This toothed piece turns the head of a table tennis ball launcher 30° to each side. It is clamped between a swivel's flange of 68 mm and a turntable whose seats lie 3 mm above that flange, and is centred on a 48 mm spigot. Four M3 screws pass through at 30 mm radius, at 75, 135, 225 and 285° from straight ahead. A 39-tooth nylon idler drives it from directly behind, at 61.5 mm centres, module 1, 20°, profile shift -0.25; the idler's teeth lie from 0.3 to 7.5 mm above the flange. A fixed plastic wall covers the teeth, 8.5 mm above the flange at its lowest. Some 3° past full pan, the ends of the toothed rim meet fixed ribs, which stop the head. The peak torque is 1.4 N m, reversing with each shot, without grease. Make it for 2,000 machines a year.

The centre distance gives 2 x 61.5 - 39 = 84 teeth on a full circle, but a 60° swing uses only 14 of them. Eighteen are moulded, two spare at each end, so the mesh is still complete at full pan.

At 42 mm radius, 1.4 N m is 33 N on a tooth, little for acetal on a 7.5 mm face. Acetal also runs dry against the nylon idler. The teeth carry a shift of +0.25, the counterpart of the idler's.

The middle is a disc 69 mm across and 3 mm thick, which fills the gap between flange and turntable, so the screws clamp it solid. Only the toothed rim rises to 7.5 mm, and behind the roots it is 3 mm thick, like the disc, which keeps the walls even in the mould. The 48.3 mm bore centres on the spigot, and the four 3.4 mm holes let the spigot decide the position.

CAD program (CadQuery, mm):

```python
"""Pan sector."""

import math
import cadquery as cq

THICK = 3
DRAFT = 1
M3_FREE = 3.4
FLANGE_D = 68
SPIGOT_D = 48
TURNTABLE_SCREWS = [(30 * math.cos(math.radians(a)), 30 * math.sin(math.radians(a))) for a in (75, 135, 225, 285)]  # x points straight ahead
AIM_M = 1
PAN_TEETH = 84
AIM_SHIFT = 0.25
AIM_FACE = 7.5
PAN_SECTOR = 18


def polar(r, angle):
    return r * math.cos(math.radians(angle)), r * math.sin(math.radians(angle))


def boss(z, d, height, draft=DRAFT):
    """Round features that narrow by their draft on their way from the plane."""
    tip = d / 2 - abs(height) * math.tan(math.radians(draft))
    axis = cq.Vector(0, 0, math.copysign(1, height))
    return cq.Workplane(obj=cq.Solid.makeCone(d / 2, tip, abs(height), cq.Vector(0, 0, z), axis))


def flank(module, teeth, shift):
    """One side of an involute tooth of 20 degrees, root to tip: (radius, degrees from its middle)."""
    pitch, pressure = module * teeth / 2, math.radians(20)
    base, root, tip = pitch * math.cos(pressure), pitch - module * (1.25 - shift), pitch + module * (1 + shift)
    half = (math.pi / 2 + 2 * shift * math.tan(pressure) - 0.08) / teeth + math.tan(pressure) - pressure  # backlash 0.16 x module a pair
    foot = max(base, root + 0.3 * module)
    radii = [foot, foot + (tip - foot) * 0.4, tip]
    curve = [(r, math.degrees(half - math.tan(math.acos(base / r)) + math.acos(base / r))) for r in radii]
    return [(root, curve[0][1] + math.degrees(0.12 * module / root)), *curve]


def toothed(profile, teeth, first, count):
    """The outline of a gear's sector of count teeth, with a tooth at the angle first."""
    outline = cq.Workplane("XY").moveTo(0, 0)
    for k in range(count):
        rise, fall = ([polar(r, first + 360 * k / teeth + s * a) for r, a in profile] for s in (-1, 1))
        outline = (
            outline.lineTo(*rise[0])
            .lineTo(*rise[1])
            .threePointArc(rise[2], rise[3])
            .lineTo(*fall[3])
            .threePointArc(fall[2], fall[1])
            .lineTo(*fall[0])
        )
    return outline.close()


first = 180 - 180 * (PAN_SECTOR - 1) / PAN_TEETH

sector = (
    toothed(flank(AIM_M, PAN_TEETH, AIM_SHIFT), PAN_TEETH, first, PAN_SECTOR)
    .extrude(AIM_FACE)
    .cut(boss(AIM_FACE, AIM_M * PAN_TEETH - 8, THICK - AIM_FACE, 2))
    .union(boss(0, FLANGE_D + 1, THICK))
    .cut(cq.Workplane("XY").circle((SPIGOT_D + 0.3) / 2).extrude(THICK))
    .cut(cq.Workplane("XY").pushPoints(TURNTABLE_SCREWS).circle(M3_FREE / 2).extrude(THICK))
)

result = sector
```
